- Front flange of a wooden bobbin on a spinning wheel; it keeps the wound yarn in place.
- It sits on the end of the bobbin's core: a spigot 15.9 mm in diameter and 11 mm long, behind which the core steps up to 20 mm.
- Between the two flanges there is 88 mm at the core. The bobbin must hold at least 220 cm³ of yarn, filled to this flange's rim.
- It turns inside a U-shaped flyer, which leaves room for a radius of 34 mm.
- The spinner grips the bobbin by its flanges and lifts with up to 30 N.
- Wound yarn presses it outward, and yarn slides over its rim.
- Each wheel has four: 8,000 a year.

Volume gives the diameter. For 220 cm³ over 88 mm and a 10 mm core radius, the rim must be at about 30 mm radius. I choose 32 mm, which holds 255 cm³ and stays inside the flyer.

The material is beech, turned from a disc routed out of face-grain board. A slice across the trunk would be easier to cut, but it is weak in every direction across its face and could split under the yarn's pressure.

The 16 mm bore fits the spigot with 0.1 mm for glue, and the core's step sets the position. The flange is 11 mm thick at the middle, equal to the spigot's length, and its inner face slopes back to 9.5 mm at the rim. 
Yarn slides over the whole rim, so both its edges are rounded to 1 mm: with only the inner one rounded, yarn could still catch on the outer. Between them the rim is plain. The bobbin's brake line lies in the rear flange's groove, so a groove here would carry nothing and only give yarn two more sharp lips to catch on.

Bore, inner face and rim are turned in one chucking, so they run true together.

The part in FreeCAD (millimetres):

```python
"""Small end."""

import FreeCAD as App
import Part
from FreeCAD import Vector

CORE_D = 20
CORE_TENON_D = 16
END_T = 11
END_RIM = 9.5
SMALL_R = 32


def bobbin_end(r):
    bore = CORE_TENON_D / 2
    rim = Part.makeCylinder(r, END_RIM)
    crown = Part.makeCone(r, CORE_D / 2 + 2, END_T - END_RIM, Vector(0, 0, END_RIM))
    end = rim.fuse(crown).cut(Part.makeCylinder(bore, END_T + 2, Vector(0, 0, -1)))
    solid = end.Solids[0]
    edges = [
        e
        for e in solid.Edges
        if isinstance(e.Curve, Part.Circle) and abs(e.Curve.Radius - r) < 0.01
    ]  # both edges of the rim
    return solid.makeFillet(1, edges)


result = bobbin_end(SMALL_R)
Part.show(result)
```
